- Supports one end of a pine beam on a steel corner post. The beam carries only gas tubes. They stand upright against its outer side, and one of them touches the beam right beside the tip of the rear cleat.
- The beam is 38 mm wide and lies between two posts 560 apart, with 0.5 clearance at each end. Only 20 mm of its width stands in front of the post's face; the rest runs past the post's edge. The post is a tube with a 2 mm wall and corners rounded to 3 mm, so 17 mm of those 20 face flat steel.
- The beam has a 3 mm pilot hole in its underside, on its middle line and 42 from the post. It takes a 5 × 40 countersunk wood screw with a head 10 across, driven from below.
- Beam and tubes weigh about 3 kg, so 3 × 9.81 / 2 = 15 N rests on each end.
- Dry room, 15 to 30 °C.
- Two per machine, 40 a year.

This is a small bracket under a light beam, so I use a piece of S235 plate, 38 × 5 and 60 mm long, with one end welded to the post. Stock flat bar comes 35 or 40 wide, so the outline and the hole are laser-cut from 5 mm plate, and the hole is then countersunk.

Its width equals the beam's, so no edge stands out beside the wood. Its length carries the plate 18 mm past the screw. The 5.5 mm hole is countersunk to 10 mm from below, which seats the screw's head flush. Of the 40 mm screw, 35 mm then holds in the pine.

Only 17 mm of the end meets the post's flat face, so that is the section to check. With the whole 15 N at the far tip, the stress is 15 × 60 / (17 × 5² / 6) = 13 MPa. A thinner plate would carry the weight too, but 5 mm leaves a straight land of almost 3 mm above the countersink.

The weld is a 3 mm fillet along the underside. None goes on top: the beam ends 0.5 mm from the post, and a bead there would hold it up. The fillet's throat is 2.1 mm, so it sees 15 × 60 / (17 × 2.1² / 6) = 72 MPa, under a third of the 235 MPa at which the steel yields.

CAD program (FreeCAD, mm):

```python
"""Beam cleat.

The origin is the screw's axis on the plate's lower face. The post's face lies at y = -42, and the beam rests on z = 5.
"""

import FreeCAD as App
import Part
from FreeCAD import Vector

CLEAR = {3: 3.4, 3.5: 3.9, 4: 4.5, 5: 5.5, 6: 6.6, 8: 9, 10: 11, 16: 18}
BEAM_W = 38
CLEAT_L, CLEAT_T, CLEAT_SCREW, CLEAT_SINK = 60, 5, 42, 10


def block(x0, x1, y0, y1, z0, z1):
    return Part.makeBox(x1 - x0, y1 - y0, z1 - z0, Vector(x0, y0, z0))


def turned(profile):
    """A profile of (diameter, z), revolved about z."""
    points = [Vector(d / 2, 0, z) for d, z in profile]
    section = Part.Face(Part.makePolygon(points + points[:1]))
    return section.revolve(Vector(0, 0, 0), Vector(0, 0, 1), 360)


cleat = block(-BEAM_W / 2, BEAM_W / 2, -CLEAT_SCREW, CLEAT_L - CLEAT_SCREW, 0, CLEAT_T)
cleat = cleat.cut(
    turned([(0, 0), (CLEAT_SINK, 0), (CLEAR[5], (CLEAT_SINK - CLEAR[5]) / 2), (CLEAR[5], CLEAT_T), (0, CLEAT_T)])
)

result = cleat
Part.show(result)
```
